This plate carries a wafer flipper on a sorter's deck; 40 a year. Datum: deck surface under the middle of the flip axis, x along it, y rearward, in mm.

- Deck threads: M8 at (±126, −64.5).
- Two uprights, 106 × 20, stand 16 up at x ±125: M6 threads at y ±16 and ±42, 5 mm dowels at y ±29.
- Gussets: M6 threads at x ±103, y 18 and 38.
- Brackets: M4 threads at (65, 18), (65, 34), (−54, −3), (−41, 16), (−71.5, 45.8), (−23.5, 45.8).
- M3 screws from above: board (−31 and 21, −14 and 36), earth lead (−83, 30), cable saddles (0, 93), (−68, −7), (60, −5).

Tower hoods cover x 130 to 182, y ±56. The aligner's plate in front fills x ±110 up to y −32. A wiping hand pushes 50 N at 403 high, in any direction. Deck bolts must be reachable with the hoods on.

The deck bolts lie in front of the towers, and the aligner sits between them. So the plate is a U in plan: two toes reach forward to y −75.5, while the edge between them stays at y −28. That leaves 4 mm behind the aligner's plate and 5 mm at each side.

It is milled from 6061 plate, since 40 a year don't repay a casting.

A forward push tips the flipper over the toes' front edge, 11 mm ahead of the bolts: 50 × 403 / 11 = 1.8 kN, or 0.9 kN a bolt before its own weight helps. An M8 clamps with several times that. The bolts' counterbores end 1 mm in front of the hoods, so a key reaches them.

Uprights, gussets and brackets are bolted from below. Counterbores 7.5 mm deep hide the heads and leave 8.5 mm of the 16 mm plate to clamp.

Anodising insulates, so the earth lead gets a bare spot face, 12 mm wide. The rear ledge carries a cable saddle and a spare M4 thread.

CAD program (CadQuery, mm):

```python
"""Flipper base."""

import cadquery as cq

SHEET = 0.91
SEAM = 0.3  # between a cover and what it meets
PRESS = 0.02
EDGE = 0.5
PITCH = {2: 0.4, 2.5: 0.45, 3: 0.5, 4: 0.7, 5: 0.8, 6: 1}
CLEAR = {2: 2.4, 2.5: 2.9, 3: 3.4, 4: 4.5, 5: 5.5, 6: 6.6, 8: 9}
COUNTERBORE = {2.5: 5, 3: 6, 4: 8, 5: 10, 6: 12, 8: 15}
BOARD_INSET = 4
BASE_T = 16
TOWER_X = 115  # inner faces
TOWER_W = 67
UPRIGHT_T = 20
HOOD_R = 56
TOE_X, TOE_Y = 139, -75.5
LEDGE_X, LEDGE_Y = 164, 101
DECK_BOLTS = [(-126, -64.5), (126, -64.5)]  # M8 into the sorter's deck
SADDLE_AT = (0, 93)
SPARE_HOLE = (-46.5, 95)
UPRIGHT_BOLTS, UPRIGHT_DOWELS = (-42, -16, 16, 42), (-29, 29)
GUSSET_T = 24
GUSSET_BOLTS = (18, 38)
GUSSET_X = TOWER_X - GUSSET_T / 2
BASE_SINK = 7.5
BASE_TIES = [(-68, -7), (60, -5)]
FLIPPER_EARTH, EARTH_FACE, EARTH_SINK = (-83, 30), 12, 0.2  # the earth lead's ring lies on a bare spot face in the base
BOX_FRONT = -28
BOX_BACK = 51
PORT_X = -47.5
BRACKET_T = 8
PLUG_BRACKET_BOLTS = (-24, 24)
PLUG_Y = BOX_BACK - SHEET - SEAM
MANIFOLD_AT = 20
MANIFOLD_BOLTS = [(-6.5, -23), (6.5, -4)]
FLIPPER_BOARD, FLIPPER_BOARD_AT = (60, 58), (-5, 11)
FLIP_MOTOR_X = 61
FLIP_MOTOR_Y = 26
MOTOR_BRACKET_BOLTS = (-8, 8)


def symmetric(*half):
    """The figure whose right half has these corners."""
    return [*half, *[(-c[0], *c[1:]) for c in half[::-1] if c[0]]]


def plate(corners, thickness):
    """A plate with corners (x, y) or (x, y, corner radius)."""
    body = cq.Workplane("XY").polyline([c[:2] for c in corners]).close().extrude(thickness)
    for x, y, *radius in corners:
        if radius:
            corner = cq.selectors.NearestToPointSelector((x, y, thickness / 2))
            body = body.edges(corner).fillet(radius[0])
    return body


def corners(width, depth):
    return [(x * width / 2, y * depth / 2) for x in (-1, 1) for y in (-1, 1)]


def board_holes(size, at=(0, 0)):
    return [(at[0] + x, at[1] + y) for x, y in corners(size[0] - 2 * BOARD_INSET, size[1] - 2 * BOARD_INSET)]


def tapped(part, points, size, depth):
    """A blind thread, with its core hole two pitches deeper."""
    return (
        part.pushPoints(points).hole(size, depth)
        .pushPoints(points).hole(size - PITCH[size], depth + 2 * PITCH[size])
    )


def counterbored(part, points, size, sink):
    return part.pushPoints(points).cboreHole(CLEAR[size], COUNTERBORE[size], sink)


def from_below(points):
    """Places on the underside, where the workplane's y runs backwards."""
    return [(x, -y) for x, y in points]


side = TOWER_X + TOWER_W
foot = TOWER_X + UPRIGHT_T / 2

upright_bolts = [(x, y) for x in (foot, -foot) for y in UPRIGHT_BOLTS]
gusset_bolts = [(x, y) for x in (GUSSET_X, -GUSSET_X) for y in GUSSET_BOLTS]
# Under the motor bracket, the manifold and the plug bracket.
bracket_bolts = [
    *[(FLIP_MOTOR_X + BRACKET_T / 2, FLIP_MOTOR_Y + y) for y in MOTOR_BRACKET_BOLTS],
    *[(PORT_X + x, MANIFOLD_AT + y) for x, y in MANIFOLD_BOLTS],
    *[(PORT_X + x, PLUG_Y - BRACKET_T / 2) for x in PLUG_BRACKET_BOLTS],
]

base = plate(
    symmetric((TOWER_X, BOX_FRONT, 8), (TOWER_X, TOE_Y, 8), (TOE_X, TOE_Y, 4), (side, -HOOD_R), (side, HOOD_R),
              (LEDGE_X, HOOD_R, 10), (LEDGE_X, LEDGE_Y, 4)),
    BASE_T,
)
base = base.faces(">Z").edges().chamfer(EDGE)

base = base.faces(">Z").workplane(origin=(0, 0, 0))
base = counterbored(base, DECK_BOLTS, 8, 9)
base = tapped(base, [SADDLE_AT, *BASE_TIES], 3, 8)
base = base.pushPoints([FLIPPER_EARTH]).hole(EARTH_FACE, EARTH_SINK)
base = tapped(base, [FLIPPER_EARTH], 3, 8)
base = tapped(base, [SPARE_HOLE], 4, 8)
base = tapped(base, board_holes(FLIPPER_BOARD, FLIPPER_BOARD_AT), 3, 7)
base = base.pushPoints([(x, y) for x in (-foot, foot) for y in UPRIGHT_DOWELS]).hole(5 - PRESS)

base = base.faces("<Z").workplane(origin=(0, 0, 0))
base = counterbored(base, from_below(upright_bolts + gusset_bolts), 6, BASE_SINK)
base = counterbored(base, from_below(bracket_bolts), 4, BASE_SINK)

result = base
```
